The deck joins the chassis, cab and arm of a toy excavator worked by water syringes; 20,000 are needed a year, and a child must be able to unscrew everything. From its front edge (x) and centreline (y), in mm: side skirts stand at y ±30 with 9.25 × 2.75 slots at x 29.5 and 79.5; tabs 9 × 2.5 come down from the cab's sides at x 42 and 96, y ±19.75, and from the arm's brackets at x 8 and 21.5, y ±8; walls 2.5 thick carry it at x 3.75, 36, 80 and 112.25. Two 10.3 syringe barrels stand on it at x 95.5, y ±9.5, each pushed down with 25 N, their 5.4 hose ends passing through, and loops of hose rise through it between x 44 and 72, within y ±12.

Everything meets this plate at right angles, so a flat piece of 2.5 mm plywood will do, laser-cut with all its slots in one pass. It is 60 mm wide, to fit between the skirts, and 116 mm long, which leaves 2.5 mm beyond each end wall.

Four side tabs enter the skirts. Each has a 1.3 mm slit for a 2 mm screw, so no glue is needed. The eight slots are 0.25 mm larger than the tabs that they take.

The barrels' shoulders bear round 5.8 mm holes, which the hose ends all but fill. Two thumbs put 50 N between the walls at x 80 and 112.25, a moment of 402 N·mm. Holes and slots leave 43 mm of width there, so the stress is about 9 MPa.

A 35 × 32 mm window from x 38 to 73 lets the hose loops through. Its corners have a 2 mm radius.

The model, in CadQuery:

```python
"""Deck."""

import cadquery as cq

SHEET = 2.5  # basswood model plywood
PLAY = 0.25  # a slot over its tab
TAB = 9
TAB_SHORT = 0.3  # a tab ends under the face, so that the screw's head clamps the slotted plate
LEAD_IN = 0.4
SLIT_W, SLIT_DEPTH = 1.3, 5.7  # the screw bites in the slit's cheeks
CORNER = 2
LENGTH, DECK_HALF = 116, 30
DECK_TABS = (29.5, 79.5)
CAB_Y = 19.75
CAB_TABS = (42, 96)
CONTROL_X, CONTROL_Y = 95.5, 9.5
HOSE_HOLE = 5.8  # a hose's end, stretched to 5.4 on its nozzle, all but fills it
HATCH_X, HATCH = 55.5, (35, 32)  # in the deck, under the cab
EAR_Y = 8  # mid-plane of the arm's brackets
BRACKET_TABS = (8, 21.5)


def tab(x):
    """Outline of a tab that stands on the deck's edge at x."""
    high, half = DECK_HALF + SHEET - TAB_SHORT, TAB / 2
    return [
        (x - half, DECK_HALF),
        (x - half, high - LEAD_IN),
        (x - half + LEAD_IN, high),
        (x + half - LEAD_IN, high),
        (x + half, high - LEAD_IN),
        (x + half, DECK_HALF),
    ]


outline = [(0, 0), (0, DECK_HALF)]
for x in DECK_TABS:
    outline += tab(x)
outline += [(LENGTH, DECK_HALF), (LENGTH, 0)]

hatch = (
    cq.Workplane("XY")
    .box(*HATCH, SHEET, centered=(True, True, False))
    .edges("|Z")
    .fillet(CORNER)
    .translate((HATCH_X, 0, 0))
)

deck = (
    cq.Workplane("XY")
    .polyline(outline)
    .close()
    .extrude(SHEET)
    .faces(">Z")
    .workplane(origin=(0, 0, SHEET))
    .pushPoints([(x, DECK_HALF + SHEET) for x in DECK_TABS])
    .slot2D(2 * SLIT_DEPTH, SLIT_W, 90)
    .cutThruAll()
    .pushPoints([(x, CAB_Y) for x in CAB_TABS] + [(x, EAR_Y) for x in BRACKET_TABS])
    .rect(TAB + PLAY, SHEET + PLAY)
    .cutThruAll()
    .pushPoints([(CONTROL_X, CONTROL_Y)])
    .hole(HOSE_HOLE)  # the control barrels' shoulders stand round them
    .mirror("XZ", union=True)
    .cut(hatch)  # the hoses' slack rises through it into the cab
)

result = deck
```
